Turned by hand through 90°, this latch holds a plug-in starter drawer in its cabinet against a 100 N pull toward the front. It turns about an M5 screw on a flat seat; the drawer's side plate stands beyond, its inner face 14.5 mm and its outer face 16 mm from the screw. Shut, the latch must reach at least 8 mm past the outer face through a notch that runs from 9 mm to one side of the screw to 23 mm to the other; open, it must lie inside the plate. On the 9 mm side a 3 mm locking bolt slides toward the plate at the latch's level. Its flank runs 15.5 mm from the screw, that of its narrower nose 21 mm, and with the switch at OFF its shoulder waits 15.5 mm behind the screw; switching ON moves it 20 mm. An open latch must stop the bolt within 3 mm, and the advanced bolt must keep the latch shut. The door closes 25 mm above the seat. Indoors; 2,000 a year.

One flat piece can do both jobs if it has a tongue in front of the screw and a tail behind. The tongue is 18 mm wide and 26 mm long, so it stands 10 mm past the plate. At its tip 100 N bends it over about 13 mm: 100 × 13 / 12 ≈ 108 MPa, which 2 mm S235 steel carries.

The tail ends in an arc of 20.5 mm radius with corners 14.5 mm out each way. Shut, its corner clears the bolt's flank by 1 mm, and the advanced bolt then blocks the wider arc from turning past. Open, the arc lies in front of the shoulder and stops it after about 2 mm, while that same corner rests on the plate and ends the turn.

A wing 20 mm wide and 16 mm high is folded up for the fingers and stays 9 mm under the door. The latch is laser cut, folded, tumbled and zinc plated.

CAD program (FreeCAD, mm):

```python
"""Unit latch. The tongue points along -x; a quarter turn by the wing brings the tail's corner against the drawer's side plate."""

import FreeCAD as App
import Part
from FreeCAD import Vector

HEAVY_T, HEAVY_R = 2, 2  # thickness, inside bend radius
CLEAR_5 = 5.5
LATCH_TAIL = 14.5
LATCH_L = 26
LATCH_W = 18
WING = (20, 16)

# tail and tongue in one outline
tongue_x = LATCH_W / 2 - LATCH_L  # centre of the tongue's round end
tail_arc = Part.Arc(
    Vector(LATCH_TAIL, -LATCH_TAIL, 0),
    Vector(LATCH_TAIL * 2 ** 0.5, 0, 0),
    Vector(LATCH_TAIL, LATCH_TAIL, 0),
)
tongue_arc = Part.Arc(
    Vector(tongue_x, LATCH_W / 2, 0),
    Vector(-LATCH_L, 0, 0),
    Vector(tongue_x, -LATCH_W / 2, 0),
)
outline = Part.Wire([
    tail_arc.toShape(),
    Part.makePolygon([
        Vector(LATCH_TAIL, LATCH_TAIL, 0),
        Vector(LATCH_TAIL, LATCH_W / 2, 0),
        Vector(tongue_x, LATCH_W / 2, 0),
    ]),
    tongue_arc.toShape(),
    Part.makePolygon([
        Vector(tongue_x, -LATCH_W / 2, 0),
        Vector(0, -LATCH_W / 2, 0),
        Vector(LATCH_TAIL, -LATCH_TAIL, 0),
    ]),
])
plate = Part.Face(outline).extrude(Vector(0, 0, HEAVY_T))

bend_y, bend_z = LATCH_TAIL - HEAVY_R, HEAVY_T + HEAVY_R  # centre of the wing's bend
x = -WING[0] / 2


def bend_arc(radius):
    """Quarter circle about the wing's bend, from the plate up to the wing."""
    d = radius * 0.5 ** 0.5
    return Part.Arc(
        Vector(x, bend_y, bend_z - radius),
        Vector(x, bend_y + d, bend_z - d),
        Vector(x, bend_y + radius, bend_z),
    ).toShape()


profile = Part.Wire([
    bend_arc(HEAVY_R + HEAVY_T),
    Part.makePolygon([
        Vector(x, LATCH_TAIL + HEAVY_T, bend_z),
        Vector(x, LATCH_TAIL + HEAVY_T, WING[1]),
        Vector(x, LATCH_TAIL, WING[1]),
        Vector(x, LATCH_TAIL, bend_z),
    ]),
    bend_arc(HEAVY_R),
    Part.makePolygon([
        Vector(x, bend_y, HEAVY_T),
        Vector(x, 0, HEAVY_T),
        Vector(x, 0, 0),
        Vector(x, bend_y, 0),
    ]),
])
wing = Part.Face(profile).extrude(Vector(WING[0], 0, 0))

hole = Part.makeCylinder(CLEAR_5 / 2, HEAVY_T + 2, Vector(0, 0, -1))
latch = plate.fuse(wing).cut(hole).removeSplitter()

result = latch
Part.show(result)
```
